- Lower half of the dust duct in a cleaning robot's emptying dock. A matching upper half joins it at mid-height and carries the riser.
- Datum: centre of the suction mouth; sizes to the right (seen from behind), back and up.
- Mouth: 40 × 16 mm, facing forward.
- Riser: 30 mm bore, upright, axis 88 right and 46 back. It starts above the upper half.
- Dock base: two posts with pilots for 2.9 mm screws, tops 10.5 below the datum, at 58 right, 8 back and at 52 right, 54.5 back.
- Suction: 18 kPa, for 15 seconds at a time.
- Carries hair, grit and fluff, which must not catch or settle. The joint stays airtight and is never opened.
- Mains wiring lies nearby, so the plastic must be flame-retardant.
- 60,000 a year.

Hair catches on edges that face the flow, so this tray has none: from the 40 mm mouth it turns along a curved outer wall into a run 30 mm wide, which opens to 35 mm at a round end under the riser. With its upper half it is 17 mm high. The run's 30 × 17 = 510 mm² is smaller than the riser's 707 mm², so the air is fastest where the dust lies flat.

At the inside of the turn the mouth's side wall runs straight back and rounds into the run with a radius of 5 mm, with the outside following 2 mm behind. A wall that slopes inward there, 8 mm over 9, would end in a bare corner of 48°, on which hair catches, and leave a way only 26 mm wide beside it; the round leaves 28 mm. Opposite, such a slope would meet the curved wall in a blunt edge, so that side wall runs straight back too and meets the curve in a hollow corner. The upper half needs the same outline, or its own edges catch hair and the rims don't match: its designer is asked for both straight side walls, the 5 mm radius and the same curved wall, which has an inside radius of 15 mm about an axis 6 left and 7 back of the datum.

Split at mid-height, the bent duct becomes two open trays that need no curved core. This one is moulded in flame-retardant ABS with walls and floor about 2 mm thick. At 18 kPa the widest part of the floor sees 0.018 × 40² / (2 × 2²) = 3.6 MPa, so it needs no ribs.

A tongue 1 mm high runs along the rim. It fits a step in the upper half's inner edge, places the two and is welded, which makes the joint tight without a gasket. Two ears with 3.2 mm holes reach out to the posts and keep the screws outside the air path.

The part in FreeCAD (millimetres):

```python
"""Duct floor. The brief's datum, the centre of the mouth, lies at (-20, 226, 26); right is -x, back is +y and up is +z."""

import math

import FreeCAD as App
import Part
from FreeCAD import Vector

WALL = 2
AMPLE_DRAFT = 1.2
CLEAR = 3.2
PORT_X = -20
PORT_Z = 26
MOUTH = (40, 16, 2)  # width, height, corner; it takes the robot's dust port up to 5 mm off to either side
RISER = (-108, 272)
RISER_D = 34
TURN_R = 5  # rounds the inside of the turn, where hair would catch on an edge
DUCT_Y, DUCT_Z, DUCT_EARS = 226, (15.5, 36.5), [(-78, 234), (-72, 280.5)]


def sin(angle):
    return math.sin(math.radians(angle))


def cos(angle):
    return math.cos(math.radians(angle))


def tan(angle):
    return math.tan(math.radians(angle))


def polar(radius, angle, centre=(0, 0)):
    return centre[0] + radius * cos(angle), centre[1] + radius * sin(angle)


def line(a, b, z):
    return Part.LineSegment(Vector(*a, z), Vector(*b, z)).toShape()


def arc(centre, radius, start, end, z):
    points = [Vector(*polar(radius, angle, centre), z) for angle in (start, (start + end) / 2, end)]
    return Part.Arc(*points).toShape()


def bar(a, b, width, z0, z1):
    """An upright plate with round ends about a and b."""
    r = width / 2
    way = math.degrees(math.atan2(b[1] - a[1], b[0] - a[0]))
    outline = Part.Wire([
        arc(a, r, way + 90, way + 270, z0),
        line(polar(r, way - 90, a), polar(r, way - 90, b), z0),
        arc(b, r, way - 90, way + 90, z0),
        line(polar(r, way + 90, b), polar(r, way + 90, a), z0),
    ])
    return Part.Face(outline).extrude(Vector(0, 0, z1 - z0))


def duct_plan(inset, beyond, z):
    """The outline of the duct at height z, with its left side still running on to the end of the round."""
    a, b = (PORT_X + 6, DUCT_Y + 7), RISER
    ra = (RISER_D - 4) / 2 + WALL - inset
    rb = RISER_D / 2 + 2.5 - inset
    right = PORT_X - (MOUTH[0] / 2 + WALL - inset)
    front, back = DUCT_Y - beyond, DUCT_Y + 4 + inset
    turn = TURN_R - WALL + inset

    # directions from the centres to the ends of the two taut sides
    way = math.degrees(math.atan2(b[1] - a[1], b[0] - a[0]))
    spread = math.degrees(math.acos((ra - rb) / math.dist(a, b)))
    upper, lower = way - spread, way + spread
    corner = a[0] + (ra - (back - a[1]) * sin(lower)) / cos(lower)

    return Part.Wire([
        line((a[0] + ra, front), (a[0] + ra, a[1]), z),
        arc(a, ra, 0, upper, z),
        line(polar(ra, upper, a), polar(rb, upper, b), z),
        arc(b, rb, upper, lower, z),
        line(polar(rb, lower, b), (corner, back), z),
        line((corner, back), (right - turn, back), z),
        arc((right - turn, back - turn), turn, 90, 0, z),  # the inside of the turn
        line((right, back - turn), (right, front), z),
        line((right, front), (a[0] + ra, front), z),
    ])


def duct_prism(inset, beyond, z0, z1, draft=0):
    """The plan drawn from z0 to z1, narrowing on its way by the draft."""
    shift = abs(z1 - z0) * tan(draft)
    start = duct_plan(inset, beyond, z0)
    if draft:
        solid = Part.makeLoft([start, duct_plan(inset + shift, beyond - shift, z1)], True, True)
    else:
        solid = Part.Face(start).extrude(Vector(0, 0, z1 - z0))

    # flat left side
    left = PORT_X + MOUTH[0] / 2 + WALL - inset
    y = DUCT_Y - 10
    side = Part.makePolygon([
        Vector(left, y, z0),
        Vector(left + 10, y, z0),
        Vector(left + 10, y, z1),
        Vector(left - shift, y, z1),
        Vector(left, y, z0),
    ])
    return solid.cut(Part.Face(side).extrude(Vector(0, 100, 0)))


duct = duct_prism(0, 0, DUCT_Z[0], PORT_Z, AMPLE_DRAFT)
duct = duct.cut(duct_prism(WALL, 2, PORT_Z, DUCT_Z[0] + WALL, AMPLE_DRAFT))

# tongue of the welded joint
tongue = duct_prism(1.2, 0, PORT_Z, PORT_Z + 1).cut(duct_prism(WALL, 2, PORT_Z, PORT_Z + 1))
duct = duct.fuse(tongue).removeSplitter()

for ear, way in zip(DUCT_EARS, (1, -1)):
    plate = bar(ear, (ear[0] + 2 * way, ear[1] + 7 * way), 9, DUCT_Z[0], DUCT_Z[0] + WALL)
    duct = duct.fuse(plate).removeSplitter()
for x, y in DUCT_EARS:
    duct = duct.cut(Part.makeCylinder(CLEAR / 2, WALL, Vector(x, y, DUCT_Z[0])))

result = duct.removeSplitter()
Part.show(result)
```
